Please design the plate that closes a microscope's base from below and carries its lower lamp. Coordinates are in mm from the optical axis, x right and y rear.

It covers the base's rim. Each side of that is an arc through (±118, -39), (±97, 62) and (±63, 155); the front arc passes (0, -68), the rear one (0, 162), and the corners are rounded to 24.

Four rubber feet, 19 across, sit underneath at (±94, -29) and (±52, 133). Their M3 screws pass through into bosses of the base. The whole instrument weighs 42 N.

A 0.35 W LED on a 20 mm star lies on top at the axis, held by M2 screws at (0, ±8). Water and ethanol drip from the rim of a 70 mm hole above it and must get out without reaching the LED. We need 3,000 a year.

A flat lid with a few holes needs no tool, so it is laser-cut from 2 mm steel DC01 and painted black against the wet.

The thickness suits the LED's screws: M2 has a pitch of 0.4 mm, so 2 mm of steel holds 2 / 0.4 = 5 turns and no nuts are needed. The star lies flat on the steel, which spreads its 0.35 W.

The outline follows the base's rim. Holes of 3.4 mm let the M3 foot screws through. As feet and bosses face each other there, the instrument's weight passes straight through the sheet and hardly bends it.

Four arc slots, 8 mm wide on a radius of 36 mm, lie directly under the rim that drips. They reach from 32 to 40 mm from the axis, so a 5 mm drop that falls from the rim at 35 mm clears both edges. The star ends at 10 mm, so 22 mm of plate separates the slots from the LED.

Round drains wouldn't keep the LED dry. The rim is 70 x 3.14 = 220 mm round and four 5 mm holes catch only 4 x 5 = 20 mm of it. What drips midway between two such holes lands on flat plate, 25 mm from the star and 24 mm from the nearest hole, and can run either way. The slots leave only four 6 mm webs between them and catch 220 - 4 x 6 = 196 mm; the laser cuts these too. A bead of silicone 3 mm high, laid round the star at assembly, holds back what lands on the webs. The LED's leads lie on the plate where they pass through the bead, so that drops running down them stop there as well.

The webs hold the middle of the plate and lead the LED's heat outward. Together they are 4 x 6 x 2 = 48 mm2 of steel, 8 mm long, and at 50 W/mK even the full 0.35 W warms the middle by only 0.35 x 0.008 / (50 x 0.000048) = 1.2 K more.

CAD program (CadQuery, mm):

```python
"""Bottom plate."""

import cadquery as cq

SIDES = (1, -1)  # right, left

BOTTOM_T = 2
BASE_FRONT, BASE_REAR, BASE_CORNER = -68, 162, 24
BASE_SIDE = (118, -39), (97, 62), (63, 155)  # front corner, middle of the side, rear corner
FEET = [(s * x, y) for x, y in ((94, -29), (52, 133)) for s in SIDES]
LIGHT_D = 70
DRAIN_R, DRAIN_W, WEB_W = LIGHT_D / 2 + 1, 8, 6  # arc slots under the light hole's rim, and the webs between them
STAR_HOLES = [(0, 8), (0, -8)]  # a bead of silicone is laid round the star at assembly
STAR_TAP = 2  # threads are plain at their major diameter


def base_outline():
    """Four flat arcs between the corners."""
    front, side, rear = BASE_SIDE
    left = [(-x, y) for x, y in BASE_SIDE]
    return (
        cq.Workplane("XY")
        .moveTo(*front)
        .threePointArc(side, rear)
        .threePointArc((0, BASE_REAR), left[2])
        .threePointArc(left[1], left[0])
        .threePointArc((0, BASE_FRONT), front)
        .close()
    )


plate = base_outline().extrude(BOTTOM_T).edges("|Z").fillet(BASE_CORNER)

# A ring, parted by the four webs
drains = (
    cq.Workplane("XY")
    .circle(DRAIN_R + DRAIN_W / 2)
    .circle(DRAIN_R - DRAIN_W / 2)
    .extrude(BOTTOM_T)
    .cut(cq.Workplane("XY").box(3 * DRAIN_R, WEB_W, 3 * BOTTOM_T))
    .cut(cq.Workplane("XY").box(WEB_W, 3 * DRAIN_R, 3 * BOTTOM_T))
)

result = (
    plate.faces(">Z")
    .workplane(origin=(0, 0, 0))
    .pushPoints(FEET)
    .hole(3.4)
    .cut(drains)
    .pushPoints(STAR_HOLES)
    .hole(STAR_TAP)
)
```
